Watertight box inside a flooded pool robot. x is across from the middle, y rearward from midway between the axles, z up from the pool floor, in mm.

- Two gearmotors, 37 across and 50 long, axes at y 0, z 80, faces at x ±89. Each has a 12 × 6 pilot, four M3 holes on a 31 circle, and a 6 mm shaft leaving outward through two 16 × 7 seals. Its M3 × 8 screws go in from the wet side, each with an O-ring under its head.
- Battery 95 × 69 × 37, centred at y −63.5; its strap's feet at x ±56, y −75, z 47.
- Circuit board 117 × 45 at z 84; holes at x ±54, y −93 and −57.
- A cover closes it at z 104; its pump motor, 42 across, hangs to z 57 at y −6.
- Chassis posts end at z 27, each with a socket 8.5 across whose floor is at z 25: x ±40, y −88; x ±76, y 0.
- Chassis walls at x ±124.5 are sucked inward and need propping.
- Filter basket from y 39.5.
- Proof pressure 0.5 bar; 30,000 a year.

The motors need 180 mm of width and the battery and board far less, so the plan is a T: 180 mm inside at the motors, 128 mm at the battery. That leaves a bay on each side of the stem.

PC-ABS of class V0 suits a housing round a lithium battery. It is injection moulded, with a slide on each side.

One pin of each slide forms the 12.06 mm pilot bore and the 16 mm seal seat together, so shaft and seals share an axis. Flat lands inside take the motor faces square to that bore.

Walls and floor are 3 mm. Ribs 7.5 mm deep stiffen the floor from below against 0.5 bar. The rim has a groove of 3.8 × 2.3 mm for a 3 mm cord, which is squeezed 23 %, and 16 screw bosses outside it, so no screw pierces the seal.

Four tabs on the flange end 0.3 mm from the chassis walls and prop them. Posts and stops for strap, board and battery are moulded in, and four legs stand on the chassis.

CAD program (CadQuery, mm):

```python
"""Motor box."""

import math
import cadquery as cq

WALL = 2.5
RIB_DRAFT = 0.6
SIDES = (1, -1)
WHEEL_R = 80
AXLE_Z = WHEEL_R
BAY_X = 124.3
BOX_X, BOX_STEM_X, BOX_REAR, BOX_WAIST, BOX_FRONT = 90, 64, 21, -31, -100  # inside, at the rim
BOX_FOOT, BOX_RIM, BOX_WALL, BOX_POST_Z, BOX_LEG_Z = 36, 104, 3, 47, 25
BOX_RIB_T = 1.7
BOX_RIB_H = 7.5
CORD_OUT = 4.1
GROOVE_W = 3.8
GROOVE_DEPTH = 2.3
BOX_SCREW_OUT, FLANGE_OUT, BOX_BOSS_D, BOX_BOSS_H = 8.8, 12.6, 7, 11  # from the inside of the rim
STRUT_Y, STRUT_W, STRUT_GAP, STRUT_LEAD = 23, 10, 0.3, 10  # tabs of the flange hold the chassis' side walls apart against the suction
BOX_SCREW_SEATS = (((20, BOX_REAR), 90), ((58, BOX_REAR), 90), ((BOX_X - 0.7, BOX_REAR - 0.7), 45), ((BOX_X, -22), 0), ((BOX_STEM_X + 4.1, BOX_WAIST - 4.1), -45),
                   ((BOX_STEM_X, -73), 0), ((BOX_STEM_X - 1.8, BOX_FRONT + 1.8), -45), ((22, BOX_FRONT), -90))  # on the right rim, and the way outward; 49 apart at most
BOX_LEGS = [(side * x, y) for side in SIDES for x, y in ((40, -88), (76, 0))]
SEAL_D = 16
SEAL_W = 7
SEALS = 2
GEARMOTOR_X = 89
GEARMOTOR_D = 37
GEARMOTOR_PCD = 31
PILOT_D = 12
PILOT_LENGTH = 6
PILOT_PLAY = 0.06
DRIVE_SEAL_X, DRIVE_SCREW_X, CRADLE_X = GEARMOTOR_X + PILOT_LENGTH + 0.5, BOX_X + BOX_WALL + 0.3, 48
BATTERY_W = 95
BATTERY_D = 69
BATTERY_Y = -63.5
STRAP_SCREW_X = 56
STRAP_Y = -75
BOARD_Y = -75
BOARD_Z = 84
BOARD_SCREWS = [(side * 54, end * 18) for side in SIDES for end in SIDES]  # from the board's middle


def tan(degrees):
    return math.tan(math.radians(degrees))


def polar(radius, degrees):
    return radius * math.cos(math.radians(degrees)), radius * math.sin(math.radians(degrees))


def outline(corners, z=0):
    """A flat wire at the height z through corners (x, y) or (x, y, radius)."""
    points, edges, ends = [cq.Vector(c[0], c[1], z) for c in corners], [], []
    for k, (corner, p) in enumerate(zip(corners, points)):
        a, b = (points[k - 1] - p).normalized(), (points[(k + 1) % len(points)] - p).normalized()
        radius, half = corner[2] if len(corner) > 2 else 0, a.getAngle(b) / 2
        reach = radius / math.tan(half)
        ends.append((p + a * reach, p + (a + b).normalized() * (radius / math.sin(half) - radius), p + b * reach))
    for k, (start, middle, end) in enumerate(ends):
        if (start - ends[k - 1][2]).Length > 1e-6:
            edges.append(cq.Edge.makeLine(ends[k - 1][2], start))
        if (start - end).Length > 1e-6:
            edges.append(cq.Edge.makeThreePointArc(start, middle, end))
    return cq.Wire.assembleEdges(edges)


def grown(corners, grow):
    """The corners of an anticlockwise outline, moved outward by grow."""
    points, out = [cq.Vector(c[0], c[1], 0) for c in corners], []
    for k, (corner, p) in enumerate(zip(corners, points)):
        a, b = (p - points[k - 1]).normalized(), (points[(k + 1) % len(points)] - p).normalized()
        q = p + cq.Vector(a.y + b.y, -a.x - b.x, 0) * (grow / (1 + a.dot(b)))
        out.append((q.x, q.y, corner[2] + math.copysign(1, a.cross(b).z) * grow) if len(corner) > 2 else (q.x, q.y))
    return out


def prism(corners, z0, z1, draft):
    """The outline at z0, drawn to z1 and narrowing by the draft on its way."""
    end = grown(corners, -abs(z1 - z0) * tan(draft))
    return cq.Workplane(obj=cq.Solid.makeLoft([outline(corners, z0), outline(end, z1)], True))


def turned(corners):
    """A profile (r, z), revolved about the z axis."""
    return cq.Workplane("XZ").polyline(corners).close().revolve(360, (0, 0, 0), (0, 1, 0))


def post(d, z0, z1, draft=RIB_DRAFT):
    """A round boss or core pin: d at z0, growing by the draft toward z1."""
    return turned([(0, z0), (d / 2, z0), (d / 2 + abs(z1 - z0) * tan(draft), z1), (0, z1)])


def pilot(screw, mouth, end):
    """The cored hole of a thread-forming screw, 0.8 of its diameter, with a lead-in."""
    r, way = 0.4 * screw, math.copysign(1, end - mouth)
    return turned([(0, mouth - way * 0.2), (r + 0.6, mouth - way * 0.2), (r, mouth + way * 0.4), (r - abs(end - mouth) * tan(0.5), end), (0, end)])


def placed(solid, points):
    """A copy of the solid at each point (x, y)."""
    shape = solid.val()
    return cq.Workplane("XY").pushPoints(points).eachpoint(lambda loc: shape.moved(loc))


def rib(x0, y0, x1, y1, thickness, crest, root):
    """A straight rib: its thickness at the height crest, growing by the draft toward root."""
    length, grow, half = math.hypot(x1 - x0, y1 - y0), abs(root - crest) * tan(RIB_DRAFT), thickness / 2
    wall = prism(grown([(0, -half), (length, -half), (length, half), (0, half)], grow), root, crest, RIB_DRAFT)
    return wall.rotate((0, 0, 0), (0, 0, 1), math.degrees(math.atan2(y1 - y0, x1 - x0))).translate((x0, y0, 0))


def along_x(solid, y=0, z=0):
    """Lays a solid's z axis along x, its x axis along y, at y, z."""
    return solid.rotate((0, 0, 0), (1, 1, 1), 120).translate((0, y, z))


def both_sides(solid):
    return solid.add(solid.mirror("YZ"))


def bay_x(z):
    """The inner face of the chassis' right wall."""
    return BAY_X + (z - AXLE_Z - WALL) * tan(RIB_DRAFT)


def box_plan(grow=0):
    """The corners of the T of the box, grown from the inside of its rim."""
    right = [(BOX_STEM_X, BOX_FRONT, 6), (BOX_STEM_X, BOX_WAIST, 14), (BOX_X, BOX_WAIST, 6), (BOX_X, BOX_REAR, 2.4)]
    return grown([*right, *((-x, y, r) for x, y, r in right[::-1])], grow)


def box_layer(grow, z0, z1, draft=RIB_DRAFT):
    return prism(box_plan(grow), z0, z1, draft)


def seal_seat(floor, pilot_mouth):
    """The bore of the motor's pilot, a straight land for each seal, the inner one 0.1 tighter, and a lead-in."""
    r, bore, step, mouth = SEAL_D / 2, (PILOT_D + PILOT_PLAY) / 2, floor + SEAL_W, floor + SEALS * SEAL_W + 0.2
    return turned([(0, pilot_mouth - 1), (bore, pilot_mouth - 1), (bore, pilot_mouth + PILOT_LENGTH / 2), (bore + 0.1, floor), (r - 0.05, floor), (r - 0.05, step - 2), (r, step + 1),
                   (r, mouth - 0.7), (r + 0.5, mouth + 0.1), (0, mouth + 0.1)])


def box_screws(out=BOX_SCREW_OUT):
    return [(side * (x + polar(out, angle)[0]), y + polar(out, angle)[1]) for side in SIDES for (x, y), angle in BOX_SCREW_SEATS]


def strap_screws():
    return [(side * STRAP_SCREW_X, STRAP_Y) for side in SIDES]


def board_screws():
    return [(x, BOARD_Y + y) for x, y in BOARD_SCREWS]


def gearmotor_screws():
    return [polar(GEARMOTOR_PCD / 2, angle) for angle in range(45, 360, 90)]


floor, boss_foot = BOX_FOOT + BOX_WALL, BOX_RIM - BOX_BOSS_H
land = [(GEARMOTOR_X - 0.3, floor - 1), (BOX_X + 1, floor - 1), (BOX_X + 1, AXLE_Z + 15), (GEARMOTOR_X, AXLE_Z + 15), (GEARMOTOR_X, AXLE_Z - 15)]

box = (
    box_layer(BOX_WALL, BOX_RIM, BOX_FOOT)
    .union(box_layer(2 * CORD_OUT - 0.4, BOX_RIM, BOX_RIM - 4.4))
    .union(box_layer(FLANGE_OUT, BOX_RIM, BOX_RIM - BOX_WALL))
)
for y in (-STRUT_Y, STRUT_Y):
    x0, x1, y0, y1 = BOX_X + BOX_WALL, bay_x(BOX_RIM) - STRUT_GAP, y - STRUT_W / 2, y + STRUT_W / 2
    strut = prism([(x0, y0, 2), (x1, y0, 2), (x1, y1, 2), (x0, y1, 2)], BOX_RIM, BOX_RIM - BOX_WALL, STRUT_LEAD)
    box = box.union(both_sides(strut))
box = box.union(placed(post(BOX_BOSS_D, BOX_RIM - 1, boss_foot, -RIB_DRAFT), box_screws()))
screw_ribs = cq.Workplane("XY")
for wall, screw in zip(box_screws(1.5), box_screws()):
    screw_ribs.add(rib(*wall, *screw, BOX_RIB_T, boss_foot + 0.5, BOX_RIM - 3))
box = box.union(screw_ribs)
box = box.union(placed(post(8.4, BOX_LEG_Z, BOX_FOOT + 1), BOX_LEGS))
box = box.union(both_sides(along_x(post(SEAL_D + 5, DRIVE_SEAL_X + SEALS * SEAL_W + 0.2, BOX_X + 1), 0, AXLE_Z)))
box = box.union(both_sides(along_x(placed(post(7, DRIVE_SCREW_X, BOX_X + 1), gearmotor_screws()), 0, AXLE_Z)))
floor_ribs = cq.Workplane("XY")
for ends in [(-x, y, x, y) for x, y in ((BOX_STEM_X, -68), (BOX_STEM_X, -36), (BOX_X, 0))] + [(x, BOX_FRONT, x, BOX_REAR) for x in (-40, 0, 40)]:
    floor_ribs.add(rib(*ends, BOX_RIB_T, BOX_FOOT - BOX_RIB_H, BOX_FOOT + 1))
box = box.union(floor_ribs)

box = box.cut(box_layer(0, BOX_RIM, floor))
groove = box_layer(CORD_OUT + GROOVE_W / 2, BOX_RIM, BOX_RIM - GROOVE_DEPTH).cut(box_layer(CORD_OUT - GROOVE_W / 2, BOX_RIM + 1, BOX_RIM - 4, -RIB_DRAFT))
box = box.cut(groove)

for way in SIDES:  # the gearmotors' faces bear on these lands, square to their bores
    box = box.union(both_sides(cq.Workplane("XZ", origin=(0, way * 8, 0)).polyline(land).close().extrude(-way * 6)))
box = box.union(placed(post(6.4, BOX_POST_Z, floor - 1), strap_screws()))
box = box.union(placed(post(6.4, BOARD_Z, floor - 1), board_screws()))
for side in SIDES:
    cradle = rib(side * CRADLE_X, -13, side * CRADLE_X, 13, 1.6, AXLE_Z - 13, floor - 1).cut(along_x(post(GEARMOTOR_D + 0.3, -60, 60, draft=0), 0, AXLE_Z))
    stops = cq.Workplane("XY")
    for _, y in board_screws()[:2]:
        stops.add(rib(side * (BATTERY_W / 2 + 0.4), y, side * (BOX_STEM_X + 0.5), y, 1.5, floor + 16, floor - 1))
    stops.add(rib(side * 24, BATTERY_Y + BATTERY_D / 2 + 1.1, side * 44, BATTERY_Y + BATTERY_D / 2 + 1.1, 1.5, floor + 6, floor - 1))
    stops.add(rib(side * 30, BATTERY_Y - BATTERY_D / 2 - 0.4, side * 30, BOX_FRONT - 0.5, 1.5, floor + 16, floor - 1))
    box = box.union(cradle).union(stops)

box = box.cut(both_sides(along_x(seal_seat(DRIVE_SEAL_X, GEARMOTOR_X), 0, AXLE_Z)))
box = box.cut(both_sides(along_x(placed(post(3.3, GEARMOTOR_X - 1, DRIVE_SCREW_X + 1, draft=0), gearmotor_screws()), 0, AXLE_Z)))
box = box.cut(placed(pilot(2.9, BOX_RIM, BOX_RIM - 9), box_screws()))
box = box.cut(placed(pilot(4.2, BOX_LEG_Z, BOX_FOOT + 0.8), BOX_LEGS))
box = box.cut(placed(pilot(2.9, BOX_POST_Z, BOX_FOOT + 1.8), strap_screws()))
box = box.cut(placed(pilot(2.9, BOARD_Z, BOARD_Z - 11), board_screws()))
box = box.cut(placed(post(3.2, BOARD_Z - 14, BOX_FOOT - 1), board_screws()))

result = box
```
